This plate is the floor of a welded frame for a 100 kg indoor carrier; 120 a year. From its centre, in mm (x across, y rearward): four castors swivel through it at (±180, ±320), sweeping a 67.5 radius, and their supports stand on it from 75 off each axis. Two 150 mm drive wheels, axles 47 above the underside at y 0 and moving ±9, must come off sideways with carrier plates whose inner faces are at x ±170. M8 spring bolts at (±212, -100) pull up with 170 N; M6 buffer screws sit at (±175, -100) and 12 mm guide pins at (±241, -143). M4 threads: (±100, -187 ±55) under a battery cradle, (±26.5, -335 ±26.5) round a loudspeaker, and (±61, 355). M4 screws pass at (±100, 80) and (±128, 232), M5 at (±138, -46) and (±150, 140). A skirt surrounds it, 527 x 857 inside, with R748.5 ends and R68.5 corners.

Nearly everything here is a hole or an outline, so I laser-cut it from 4 mm S235. The M4 threads are drilled and tapped after welding, when the plate has stopped moving.

The outline stays 6.5 mm inside the skirt all round, room for the errors of two weldments. Each castor opening is 142 mm across: 3.5 mm outside the sweep and 4 mm short of the support's leg. That leaves a strip only 6 mm wide at the plate's outer edge, its weakest place.

The drive wheels get notches open to the side, from x ±162 outward and 150 long. With a wheel fully down, its chord at the plate is 2 x √(75² - 34²) = 134 mm, so about 8 mm stay free at each end. The spring bolts' holes are 10.5 mm, to centre the collars of M8 weld nuts. Seven 11 mm holes let the loudspeaker's sound out, and a 150 x 90 window lies at y -187.

The model, in CadQuery:

```python
"""Base plate."""

from math import atan2, cos, degrees, radians, sin, sqrt
import cadquery as cq

CLEARANCE = {3: 3.4, 4: 4.5, 5: 5.5, 6: 6.6, 8: 9}  # holes for screws
HALF_W, HALF_L = 265, 430
END_R, CORNER_R = 750, 70
BLEND = 2  # flat between the rolled end and the rolled corner
END_CENTRE = HALF_L - END_R
CORNER_X = HALF_W - CORNER_R
CORNER_Y = END_CENTRE + sqrt((END_R - CORNER_R) ** 2 + BLEND**2 - CORNER_X**2)
END_ANGLE = degrees(atan2(CORNER_X, CORNER_Y - END_CENTRE) - atan2(BLEND, END_R - CORNER_R))
SIDE_RAIL_X = 180
HATCH_Y = -187
BASE_T = 4
BASE_INSET = 8
CASTOR_Y, CASTOR_OPENING = 320, 142
WELD_NUT_HOLE = 10.5
NOTCH_X, NOTCH_L, NOTCH_R = 162, 150, 25  # open to the side, so that wheel and carrier plate slide off
FLOOR_WINDOW = (150, 90, 15)  # under the battery cradle
PIN_X = 241
PIN_Y = -143
PIN_D = 12
PIN_PLAY = 0.2
ROCKER_X = 180
ROCKER_T = 10
ROCKER_MIDDLE = ROCKER_X - ROCKER_T / 2
SPRING_X, SPRING_Y = 212, -100
CRADLE_SCREWS = (200, 110)
STANDOFFS = [(s * x, y) for x, y in ((100, 80), (128, 232)) for s in (1, -1)]
PILLARS = [(s * x, y) for x, y in ((138, -46), (150, 140)) for s in (1, -1)]
CONVERTER_Y = 355
CONVERTER_SCREWS = 122
SPEAKER_Y = -335
SPEAKER_SCREWS = 53
SOUND_HOLE, SOUND_PITCH = 11, 17


def grid(pitch_x, pitch_y):
    return [(i * pitch_x / 2, j * pitch_y / 2) for j in (-1, 1) for i in (-1, 1)]


def circle_of(pcd, count, start=0):
    return [(pcd / 2 * cos(radians(start + 360 * k / count)), pcd / 2 * sin(radians(start + 360 * k / count))) for k in range(count)]


CORNERS = [(1, 1), (-1, 1), (-1, -1), (1, -1)]
CASTORS = [(i * SIDE_RAIL_X, j * CASTOR_Y) for i, j in CORNERS]
BUFFERS, SPRINGS, PINS = ([(x, y), (-x, y)] for x, y in ((ROCKER_MIDDLE, SPRING_Y), (SPRING_X, SPRING_Y), (PIN_X, PIN_Y)))
CRADLE_HOLES = [(x, HATCH_Y + y) for x, y in grid(*CRADLE_SCREWS)]
SPEAKER_HOLES = [(x, SPEAKER_Y + y) for x, y in grid(SPEAKER_SCREWS, SPEAKER_SCREWS)]
CONVERTER_HOLES = [(s * CONVERTER_SCREWS / 2, CONVERTER_Y) for s in (1, -1)]


def bulged(end_r, corner_r, corner_x, corner_y, end_angle):
    """An outline with straight sides, round corners and ends that bulge about END_CENTRE."""
    s, c = sin(radians(end_angle)), cos(radians(end_angle))
    middle = radians((end_angle + 90) / 2)
    top = END_CENTRE + end_r
    end_x, end_y = end_r * s, END_CENTRE + end_r * c
    flat_x, flat_y = end_x + BLEND * c, end_y - BLEND * s
    mid_x, mid_y = corner_x + corner_r * sin(middle), corner_y + corner_r * cos(middle)
    side_x = corner_x + corner_r
    return (
        cq.Workplane("XY")
        .moveTo(-end_x, end_y)
        .threePointArc((0, top), (end_x, end_y))
        .lineTo(flat_x, flat_y)
        .threePointArc((mid_x, mid_y), (side_x, corner_y))
        .lineTo(side_x, -corner_y)
        .threePointArc((mid_x, -mid_y), (flat_x, -flat_y))
        .lineTo(end_x, -end_y)
        .threePointArc((0, -top), (-end_x, -end_y))
        .lineTo(-flat_x, -flat_y)
        .threePointArc((-mid_x, -mid_y), (-side_x, -corner_y))
        .lineTo(-side_x, corner_y)
        .threePointArc((-mid_x, mid_y), (-flat_x, flat_y))
        .close()
    )


def plan(inset=0):
    """The skirt's outline from above, so far inside its outer face; its sheet is 1.5 thick."""
    return bulged(END_R - inset, CORNER_R - inset, CORNER_X, CORNER_Y, END_ANGLE)


def rounded(places, width, length, radius):
    """Blocks with round corners, as thick as the plate."""
    return cq.Workplane("XY").pushPoints(places).rect(width, length).extrude(BASE_T).edges("|Z").fillet(radius)


notch_middle = NOTCH_X + HALF_W / 2
base = (
    plan(BASE_INSET)
    .extrude(BASE_T)
    .cut(rounded([(notch_middle, 0), (-notch_middle, 0)], HALF_W, NOTCH_L, NOTCH_R))
    .cut(rounded([(0, HATCH_Y)], *FLOOR_WINDOW))
)

for places, diameter in (
    (CASTORS, CASTOR_OPENING),
    ([(0, SPEAKER_Y)] + [(x, SPEAKER_Y + y) for x, y in circle_of(2 * SOUND_PITCH, 6)], SOUND_HOLE),
    (BUFFERS, CLEARANCE[6]),
    (SPRINGS, WELD_NUT_HOLE),
    (PINS, PIN_D + PIN_PLAY),
    (PILLARS, CLEARANCE[5]),
    (STANDOFFS, CLEARANCE[4]),
    (CRADLE_HOLES + SPEAKER_HOLES + CONVERTER_HOLES, 4),
):
    base = base.cut(cq.Workplane("XY").pushPoints(places).circle(diameter / 2).extrude(BASE_T))

result = base
```
